Two columns of transceiver ports share one wall, on the middle plane of a cage 63 mm deep inside and 25.15 high from board to roof. Lengths run from the mouth and heights from the board: a 0.25 floor reaches 47.6, with slots 1.8 x 0.35 at 11.6 and every 8.1 to 44.0, over plated 1.05 holes; the roof has slots for tabs 2 wide at 12, 33 and 54, and the rear cover for tabs 3 wide at heights 6.7 and 18.7. Decks at heights 9.325 and 16.075 put tabs through the wall, from the right at 2.6, 12 and 26.2 (1.6, 2.1 and 1.7 wide) and from the left at 4.8, 15.4 and 29.9 (same widths), each deck bringing up to 45 N forward; connector bodies on both sides have grooves 16.2 to 20.4 high, from 48 to 58.7, whose bottoms lie 1.3 off the middle plane. Air must cross, and 200,000 a year are needed.

This wall takes width from the ports, so it is a single 0.25 sheet. Hard nickel silver from a progressive die matches its job as a shield and needs no plating at the cuts.

The lower edge is raised by 0.25 as far as 47.8, to sit over the floor. Five needle-eye pins go through the floor's slots into the board and carry the latch pull down.

Three tabs on top and two behind leave the die straight, since they must first pass their slots. They are then bent over, which ties roof and cover to the middle of the cage.

Slots 0.35 high and 0.2 longer than each tab take the decks. For the connectors, two tabs turn out on each side at 50.8 and 56.9, one at height 16.5 and the other at 20.1. The two sides use opposite heights, so their windows don't run into each other. Eighteen vents of 2 pass the air.

The model, in FreeCAD:

```python
"""Divider. The wall between the columns; its tabs are bent over the roof and the rear cover."""

import math

import FreeCAD as App
import Part
from FreeCAD import Vector

T, R = 0.25, 0.25  # hard-rolled sheet, inside radius of its bends
PLAY = 0.2  # between pieces that slide or snap together
PORT_H = 8.95
BAND, LENGTH = 7, 63.25
HEIGHT = 2 * (T + PORT_H) + BAND
MID = HEIGHT / 2
SIDES = (-1, 1)
DECKS = [MID + s * (BAND - T) / 2 for s in SIDES]
VENT = 2
VENT_PITCH = 9
OUTER = 10
INNER = 6
DIVIDER_VENTS = [(MID + z, 10.2, 4) for z in (OUTER, -INNER)] + [(MID + z, 5.7, 5) for z in (INNER, -OUTER)]
RAIL_W, RAIL_REACH, RAIL_RISE = 3.4, 1.1, 0.5  # tabs turned in to carry the housings
RAIL = (RAIL_RISE, RAIL_REACH, RAIL_W, 2.5, 0.4)
RAIL_X, RAIL_Z = (50.8, 56.9), (16.5, 20.1)
RAILS = {-1: list(zip(RAIL_X, RAIL_Z[::-1])), 1: list(zip(RAIL_X, RAIL_Z))}
PIN_L, SHOULDER = 3.4, 1.6
PIN = (PIN_L, 0.8, 1.3, 2.4, 0.3)  # for plated holes of 1.05 in a board of 2 or more
PIN_X = [11.6 + 8.1 * i for i in range(5)]
SLOT, TAB_R, TAB_RISE, TAB_LAP = T + 0.1, 0.8 * T, 1.7 * T, 1
DECK_TABS = {-1: [(15.4, 2.1), (29.9, 1.7)], 1: [(12, 2.1), (26.2, 1.7)]}  # (x, width) at each edge of a deck
DECK_KEY, KEY_W = {-1: 4.8, 1: 2.6}, 1.6  # short tabs that stay straight
ROOF_TABS, ROOF_TAB_W = (12, 33, 54), 2
REAR_TABS, REAR_TAB_W = (MID - INNER, MID + INNER), 3
FLOOR_END = 47.6


def line(*points):
    """Straight edges through (x, z) points."""
    return Part.makePolygon([Vector(x, 0, z) for x, z in points]).Edges


def arc(*points):
    """An arc through three (x, z) points."""
    return [Part.Arc(*[Vector(x, 0, z) for x, z in points]).toShape()]


def plate(edges, thickness):
    """A plate with a closed outline in XZ, half of its thickness on each side."""
    face = Part.Face(Part.Wire(edges))
    face.translate(Vector(0, -thickness / 2, 0))
    return face.extrude(Vector(0, thickness, 0))


def frame(root, along, out):
    """The matrix that takes x to along, z to out and the origin to root."""
    return App.Placement(root, App.Rotation(along, out.cross(along), out, "ZXY")).toMatrix()


def strip(rise, reach, width, radius=R):
    """A strip of the cage's sheet that rises along x, then bends to reach along z."""
    bend = radius + T / 2
    start = rise - bend
    inner, outer = [r * math.sqrt(0.5) for r in (radius, radius + T)]
    return plate(
        line((start, T / 2), (0, T / 2), (0, -T / 2), (start, -T / 2))
        + arc((start, -T / 2), (start + outer, bend - outer), (rise + T / 2, bend))
        + line((rise + T / 2, bend), (rise + T / 2, reach), (rise - T / 2, reach), (rise - T / 2, bend))
        + arc((rise - T / 2, bend), (start + inner, bend - inner), (start, T / 2)),
        width,
    )


def lance(body, tongue, roots, along, out):
    """Cuts a window at each root in the body, and forms a tongue in it."""
    rise, reach, width, window, gap = tongue
    opening = Part.makeBox(window, width + 2 * gap, 2 * T, Vector(0, -width / 2 - gap, -T))
    for root in roots:
        matrix = frame(root, along, out)
        body = body.cut(opening.transformed(matrix)).fuse(strip(rise, reach, width).transformed(matrix))
    return body


def tabs(body, roots, width, along, over):
    """Adds tabs that pass through one sheet and, bent over the slot's edge, lie along its far face."""
    tab = strip(TAB_RISE, TAB_LAP, width, TAB_R)
    for root in roots:
        body = body.fuse(tab.transformed(frame(root, along, over)))
    return body


def vents(rows):
    """Cutters for round vents."""
    places = [(x + i * VENT_PITCH, v) for v, x, count in rows for i in range(count)]
    return [Part.makeCylinder(VENT / 2, 2 * T, Vector(x, -T, z), Vector(0, 1, 0)) for x, z in places]


def needle(length, neck, width, swell, tip):
    """A needle-eye pin that hangs from the origin. Its neck parts into two bowed legs, so that nothing solid is as wide as the hole."""
    top, middle, bottom = [-neck / 4 - share * swell for share in (0, 0.5, 1)]
    eye = plate(
        arc((0, top), ((width - neck) / 2, middle), (0, bottom))
        + arc((0, bottom), ((neck - width) / 2, middle), (0, top)),
        2 * T,
    )
    corners = [edge for edge in eye.Edges if isinstance(edge.Curve, Part.Line)]
    eye = eye.makeFillet((width - neck) / 6, corners)
    pin = plate(
        line((-neck / 2, top), (-neck / 2, 0), (neck / 2, 0), (neck / 2, top))
        + arc((neck / 2, top), (width / 2, middle), (neck / 2, bottom))
        + line((neck / 2, bottom), (tip / 2, -length), (-tip / 2, -length), (-neck / 2, bottom))
        + arc((-neck / 2, bottom), (-width / 2, middle), (-neck / 2, top)),
        T,
    )
    return pin.cut(eye)


def pins(body, places):
    """Adds cage pins, each under a shoulder that stops on the board."""
    shoulder = Part.makeBox(SHOULDER, T, T + R, Vector(-SHOULDER / 2, -T / 2, 0))
    pin = shoulder.fuse(needle(*PIN))
    for u in places:
        body = body.fuse(pin.translated(Vector(u, 0, 0)))
    return body


def deck_slots(body, side):
    """Cuts slots for the tabs at one edge of a separator."""
    for x, width in [*DECK_TABS[side], (DECK_KEY[side], KEY_W)]:
        length = width + PLAY
        for z in DECKS:
            body = body.cut(Part.makeBox(length, 2 * T, SLOT, Vector(x - length / 2, -T, z - SLOT / 2)))
    return body


def rails(body, side):
    """Turns in the two tabs that carry one side of a housing."""
    roots = [Vector(x, 0, z - RAIL_RISE) for x, z in RAILS[side]]
    return lance(body, RAIL, roots, Vector(0, 0, 1), Vector(0, -side, 0))


divider = Part.makeBox(LENGTH - T, T, HEIGHT - T, Vector(0, -T / 2, 0))
divider = divider.cut(Part.makeBox(FLOOR_END + PLAY, 2 * T, T, Vector(0, -T, 0)))
divider = pins(divider, PIN_X)
divider = divider.cut(vents(DIVIDER_VENTS))
for s in SIDES:
    divider = deck_slots(divider, s)
for s in SIDES:
    divider = rails(divider, s)
divider = tabs(divider, [Vector(x, 0, HEIGHT - T) for x in ROOF_TABS], ROOF_TAB_W, Vector(0, 0, 1), Vector(0, -1, 0))
divider = tabs(divider, [Vector(LENGTH - T, 0, z) for z in REAR_TABS], REAR_TAB_W, Vector(1, 0, 0), Vector(0, -1, 0))

result = divider.removeSplitter()
Part.show(result)
```
